Six of these hold the upper and lower decks of a drone apart, so 6,000 are needed a year.

1. Distance between the deck faces: 35 mm.
2. An M3 screw enters each end, along one axis, and reaches 5 to 5.5 mm past the deck's face.
3. A laden deck presses down with up to 63 N. Take all of it on one piece.
4. On two of them a plastic bracket is pushed down from the upper end to the lower, so the outside must be the same from end to end, without steps.
5. Decks are removed often for repair. Dry outdoor use, low mass.

The load is small: 63 N on the 21 mm² left round an M3 thread in a 6 mm bar is 3 MPa. Mass matters more, so I choose 6061-T6, turned from bar, tapped and anodised black.

The outside is a plain 6 mm cylinder, which lets the bracket slide over it and leaves a 1.5 mm wall round the thread. Both ends have a 0.3 mm chamfer.

Each end is tapped 8.8 mm deep, more than the 5.5 mm the screws use, and drilled 2 mm further for the tap. I do not drill right through. At 2.5 mm across, a 35 mm hole is 14 diameters deep, while each blind hole is under 5. About 12 mm in the middle stays solid.

The part in build123d (millimetres):

```python
"""Long standoff."""

from build123d import *

UP = (Align.CENTER, Align.CENTER, Align.MIN)
DECK_GAP = 35
M3_CORE, RUN_OUT, DRILL_POINT = 2.5, 2, 0.75
POST_D, POST_THREAD, VTX_POST_H = 6, 8.8, 10
LEAD_IN = 0.3


def turned(profile):
    """A solid of revolution about z from corners (radius, height)."""
    with BuildPart(mode=Mode.PRIVATE) as part:
        with BuildSketch(Plane.XZ) as section:
            with BuildLine():
                Polyline(*profile, close=True)
            make_face()
        revolve(section.sketch, Axis.Z)
    return part.part


def blind_thread(depth):
    """An M3 hole from z = 0 upward, drilled past its thread."""
    return turned([(0, 0), (1.5, 0), (1.5, depth), (M3_CORE / 2, depth), (M3_CORE / 2, depth + RUN_OUT), (0, depth + RUN_OUT + DRILL_POINT)])


length = DECK_GAP

with BuildPart() as post:
    Cylinder(POST_D / 2, length, align=UP)
    chamfer(post.edges().filter_by(GeomType.CIRCLE), LEAD_IN)
    if length <= VTX_POST_H:
        Cylinder(1.5, length, align=UP, mode=Mode.SUBTRACT)
    else:
        with Locations(Location(), Location((0, 0, length), (180, 0, 0))):
            add(blind_thread(POST_THREAD), mode=Mode.SUBTRACT)

result = post.part
```
